- Job: an upright in the welded frame of a doffing trolley. It carries a horizontal rail and backs the spring of a small tube gate.
- Datum: centre of the foot, on the flat top of a 20 mm wide steel deck rail.
- Top: joins a 20 × 20 mm square tube that runs forward, its axis 242 mm above the datum.
- Load: 170 N down on that tube, 142 mm in front of the post.
- Gate spring: 6.5 mm across, axis 174.1 mm up, pushing with about 1 N toward the spindles, which stand on the left as the trolley runs forward. It is 34.3 mm long as fitted and ends on a rod whose near face is 25.5 mm from the post's axis. A 4 mm pin on the rod runs 24 mm into the spring and keeps it straight; as the gate opens, rod and pin move 9 mm toward the post.
- Stop plate: lies on the rear face; its two screws sit on the centre line, 167.1 and 181.1 mm up.
- Dry hall with lint. 200 a year.

The spring settles the section. It has to start 34.3 − 25.5 = 8.8 mm behind the post's axis. A 20 mm square tube with a 1.2 mm wall has its far inner face exactly there, so the spring stands inside the post and needs no seat of its own. With the gate open, the rod's pin ends 24 + 9 − 25.5 = 7.5 mm behind the axis, 1.3 mm short of that face. An 8.5 mm hole in the spindle-side wall alone lets the spring out with 1 mm of room all round.

The same tube carries the load: 170 × 142 = 24,100 N mm on about 470 mm³ of section modulus at the screw holes gives 51 MPa, low for S235. The spring hole lies at the middle of a side wall, where this bending is least.

The post is sawn from frame tube, square at the foot and at 45° on top. The rail gets the same cut, so the corner closes without a cap. Two 2.2 mm pilot holes in the rear wall take thread-forming screws for the stop plate.

The part in CadQuery (millimetres):

```python
"""Knee post."""

import cadquery as cq

BOTH = (-1, 1)  # working side, aisle side

SMALL_CORE = 2.2
TUBE, WALL, TUBE_R = 20, 1.2, 2
DECK_TOP = 690
KNEE_Z = 932
GATE_AT = (452, -158, 779)
GATE_ROD = [(5, 0, 14), (22, 0, 14), (106, 0, 85), (132, 0, 85), (149.5, -35, 67), (167, -35, 67), (170, -35, 79)]
GATE_Z = GATE_AT[2] + 0.1 + GATE_ROD[2][2]
SPRING_WELL = 8.5
FORK_SCREWS = [GATE_Z + s * 7 for s in BOTH]


def rounded_bar(w, r, length):
    return cq.Workplane("XY").rect(w, w).extrude(length).edges("|Z").fillet(r)


length = KNEE_Z - DECK_TOP
post = rounded_bar(TUBE, TUBE_R, length + TUBE).cut(
    rounded_bar(TUBE - 2 * WALL, TUBE_R - WALL, length + TUBE)
)

# 45 degree mitre at the knee
mitre = (
    cq.Workplane("XZ", origin=(0, 0, length))
    .polyline([(-2 * TUBE, -2 * TUBE), (2 * TUBE, 2 * TUBE), (-2 * TUBE, 2 * TUBE)])
    .close()
    .extrude(TUBE, both=True)
)
post = post.cut(mitre)

# the gate spring stands on the far wall
spring_well = (
    cq.Workplane("XZ", origin=(0, 0, GATE_Z - DECK_TOP))
    .circle(SPRING_WELL / 2)
    .extrude(TUBE)
)
fork_screws = (
    cq.Workplane("YZ")
    .pushPoints([(0, z - DECK_TOP) for z in FORK_SCREWS])
    .circle(SMALL_CORE / 2)
    .extrude(TUBE)
)

result = post.cut(spring_well).cut(fork_screws)
```
